This shaft carries the rotor of a hoist's brake motor and drives the gear train. We need 5,000 a year. It turns either way at 2,680 rpm and passes up to 2.1 N m, inside a closed, dry motor; only its fan end stands outside.

Distances run rearward from the rear face of the front bearing (6003, 10 wide):
- Pinion shaft: its 8 mm hexagon, 7.88 across flats, comes in from the front and ends at 0. It has to plug in blind.
- Rotor core, bore 18: 11 to 63.
- Pull rotor hub, bore 16: 63.5 to 72.
- Sliding brake armature, bore 15: 93.5 to 107, on a 5 x 5 x 12 key.
- Disc springs, bore 12.2: 109.6 to 115, pressing with 350 N against the rear bearing's inner ring.
- Rear bearing 6201: 115 to 125.
- Fan hub, bore 12: 125 to 136, round at first and from 127 on with a flat 5 mm off the axis, then a washer to 137.6 and an M8 locknut.

The nut draws the shaft rearward to set the brake's gap of 0.5 mm, and by up to 1.5 mm more as the lining wears. The brake spring adds 130 N against it.

Everything behind the front bearing has to slide on from the rear, so the diameters fall in that order: a 21 mm collar, then 18.04, 16.04, 14.95, 11.99 and M8. The collar stops the front bearing on one side and the rotor core on the other. The core and the pull rotor get 0.04 mm of grip. The armature gets 0.05 mm of play, because it must slide.

Stress is low. Taken as a 12 mm round under the keyway, the shaft sees 16 x 2,100 / (π x 12³) = 6 N/mm². Plain C45 turned from bar is enough, with the seats ground between centres.

The front end has a broached hexagon socket 12 mm deep. A round hole runs 4 mm deeper to take the broach's chips, and a 10 mm countersink leads the pinion shaft in.

The rear journal slides in its bearing and ends 2 mm short of the washer. That leaves the nut room to take up 1.5 mm of wear and still close the 0.5 mm brake gap for setting. The full thread therefore starts 2 mm in front of the nut too, at 137.6 - 2 = 135.6. If it started only 1.5 mm in front, at 136.1, the nut would run out of thread on a fully worn lining with the gap still 0.5 mm open. The start at 135.6 leaves 1.6 mm for a short run-out behind the journal. A flat 5 mm off the axis drives the fan.

The model, in build123d:

```python
"""Motor shaft. Its socket drives the pinion shaft, and its key the brake. The nut on its end draws it through the 6201, and so sets the brake's gap:
it is tightened until the gap is shut, and turned back by 0.4 of a turn.
The shaft lies along z with its rear toward -z; the front bearing's rear face, from which the brief counts, is at z = -40."""

import math
from build123d import *

BEARINGS = {"6005": (25, 47, 12), "6003": (17, 35, 10), "6201": (12, 32, 10), "6002": (15, 32, 9), "6000": (10, 26, 8), "609": (9, 24, 7), "608": (8, 22, 7), "626": (6, 19, 6)}
GRIP = 0.01
JOURNAL_PLAY = 0.01
HOUSED = ("608", "626", "6201")  # these are pressed into their seats and slide on their journals; the others are pressed onto their shafts and slide into their seats
RELIEF, RELIEF_W = 0.4, 1.3  # for the grinding wheel, beside a journal's shoulder
SMALL_CENTRE = 2.5
RUNNING_FIT = 0.05
DRIVE_HEX = 8
HEX_PILOT = 0.25
DRIVE_L, CHIP_ROOM, SOCKET_MOUTH = 12, 4, 10
SETTING_THREAD, TAKE_UP = 8, 1.5  # the locknut that sets the brake from outside, and the wear that it can take up
BRAKE_KEY = (5, 12, 3, 2.3)
FRONT_BEARING_X = -30
STATOR_X = -51
ROTOR_L, END_RING, STACK_PLAY, ROTOR_SEAT, ROTOR_GRIP = 52, 5.5, 0.5, 18, 0.04
PULL_SEAT = 16
PULL_WEB = 3
BRAKE_GAP = 0.5
PULL_SHOULDER = STATOR_X - ROTOR_L - STACK_PLAY
PULL_X = PULL_SHOULDER - END_RING
BRAKE_KEY_X = -141
ARMATURE_BORE = 15
REAR_BEARING_X = -155
ROTOR_DISC_H = 1.35
ROTOR_DISCS = 4
SHIELD_BACK = REAR_BEARING_X - BEARINGS["6201"][2]
FAN_X = SHIELD_BACK - 2
FAN_FLAT = 5
FAN_HUB_L = 9
BRAKE_WASHER = (16, 8.4, 1.6)  # ISO 7089 M8
BRAKE_NUT_X = FAN_X - FAN_HUB_L - BRAKE_WASHER[2]
BRAKE_THREAD = (BRAKE_NUT_X + TAKE_UP + BRAKE_GAP, BRAKE_NUT_X - 11)  # full thread, so that the nut can shut the gap on a worn lining; the run-out lies in front of it
UP = (Align.CENTER, Align.CENTER, Align.MIN)
DOWN = (Align.CENTER, Align.CENTER, Align.MAX)
CUT = Mode.SUBTRACT


def slope(degrees):
    return math.tan(math.radians(degrees))


def post(places, d, root, tip, draft=0, mode=Mode.ADD):
    """Bosses, cores or holes along z, d across at the tip and wider at the root by their draft."""
    wide = d + 2 * abs(tip - root) * slope(draft)
    with Locations(*[(*at, min(root, tip)) for at in places]):
        if draft:
            Cone(*((wide / 2, d / 2) if root < tip else (d / 2, wide / 2)), abs(tip - root), align=UP, mode=mode)
        else:
            Cylinder(d / 2, abs(tip - root), align=UP, mode=mode)


def turned(*points, mode=Mode.ADD):
    """Revolves an outline of (diameter, z) about z."""
    with BuildSketch(Plane.XZ) as outline:
        Polygon(*[(d / 2, z) for d, z in points], align=None)
    revolve(outline.sketch, axis=Axis.Z, mode=mode)


def steps(start, *rounds, edge=0.4, inside=False):
    """The outline (diameter, z) of a shaft or a bore, from rounds of (diameter, end) or (diameter, end, chamfer).
    Edges that stand out are chamfered, but not those of a narrow groove."""
    out, way, points = -1 if inside else 1, math.copysign(1, rounds[-1][1] - start), []
    ends = [start, *[step[1] for step in rounds]]
    grooves = [k for k in range(1, len(rounds) - 1) if abs(ends[k + 1] - ends[k]) < 2.2 and rounds[k][0] < min(rounds[k - 1][0], rounds[k + 1][0])]
    for k, (d, end, *own) in enumerate(rounds):
        size = own[0] if own else edge
        for z, other, toward in ((ends[k], k - 1, 1), (end, k + 1, -1)):
            rise = (d - rounds[other][0]) * out if 0 <= other < len(rounds) else d
            if not size or rise <= 0 or other in grooves and rise < 3:
                points.append((d, z))
            else:
                points += [(d - 2 * size * out if rise > 2 * size else rounds[other][0], z), (d, z + size * way * toward)][::toward]
    return list(dict.fromkeys(points))


def shaft(outline, centres=(0, 0)):
    """Revolves a solid shaft, with centre holes of those diameters in its ends."""
    (_, start), (_, end) = outline[0], outline[-1]
    first, last = [math.copysign(d / 2 / slope(30), end - start) for d in centres]
    turned(*dict.fromkeys([(0, start + first), (centres[0], start), *outline, (centres[1], end), (0, end - last)]))


def journal(name):
    bore = BEARINGS[name][0]
    return bore + (-JOURNAL_PLAY if name in HOUSED else GRIP)


def journal_to(name, shoulder, way=1):
    """The rounds of a journal that ends at a shoulder."""
    return (journal(name), shoulder - way * RELIEF_W), (BEARINGS[name][0] - RELIEF, shoulder)


def journal_from(name, shoulder, way=1):
    return (BEARINGS[name][0] - RELIEF, shoulder + way * RELIEF_W), (journal(name), shoulder + way * BEARINGS[name][2])


def hexagon(flats, z0, z1, mode=Mode.ADD, within=0, corner=0):
    """A hexagon along z; with within, the flats that are milled on a round of that diameter."""
    with BuildSketch(Plane.XY.offset(min(z0, z1))) as section:
        if within:
            Circle(within / 2 + 0.5)
        RegularPolygon(flats / 2, 6, major_radius=False, mode=CUT if within else Mode.ADD)
        if corner:
            fillet(section.vertices(), corner)
    extrude(section.sketch, amount=abs(z1 - z0), mode=CUT if within else mode)


def keyway(d, size, middle):
    width, length, depth, _ = size
    with BuildSketch(Plane(origin=(d / 2 - depth, 0, middle), x_dir=(0, 0, 1), z_dir=(1, 0, 0))) as slot:
        SlotOverall(length, width)
    extrude(slot.sketch, amount=depth + 1, mode=CUT)


def motor_shaft_outline():
    shoulder, fan_end = REAR_BEARING_X + ROTOR_DISCS * ROTOR_DISC_H, FAN_X - FAN_HUB_L + TAKE_UP + BRAKE_GAP
    return steps(FRONT_BEARING_X + 1, *journal_to("6003", FRONT_BEARING_X - BEARINGS["6003"][2], -1), (21, STATOR_X), (ROTOR_SEAT - RELIEF, STATOR_X - RELIEF_W),
                 (ROTOR_SEAT + ROTOR_GRIP, PULL_SHOULDER), (PULL_SEAT - RELIEF, PULL_SHOULDER - 2 * RELIEF_W), (PULL_SEAT + ROTOR_GRIP, PULL_X - PULL_WEB - 0.5, 0.2),
                 (ARMATURE_BORE - RUNNING_FIT, shoulder), journal_from("6201", shoulder, -1)[0], (journal("6201"), fan_end), (SETTING_THREAD, BRAKE_THREAD[1]))


outline = motor_shaft_outline()
mouth, end = outline[0][1], outline[-1][1]
with BuildPart() as part:
    shaft(outline, (SOCKET_MOUTH, SMALL_CENTRE))
    post([(0, 0)], DRIVE_HEX + HEX_PILOT, mouth, mouth - DRIVE_L - CHIP_ROOM, mode=CUT)
    hexagon(DRIVE_HEX, mouth, mouth - DRIVE_L, CUT)
    keyway(ARMATURE_BORE, BRAKE_KEY, BRAKE_KEY_X)
    with Locations((FAN_FLAT + 2, 0, SHIELD_BACK)):
        Box(4, BEARINGS["6201"][0], SHIELD_BACK - end, align=DOWN, mode=CUT)

result = part.part
```
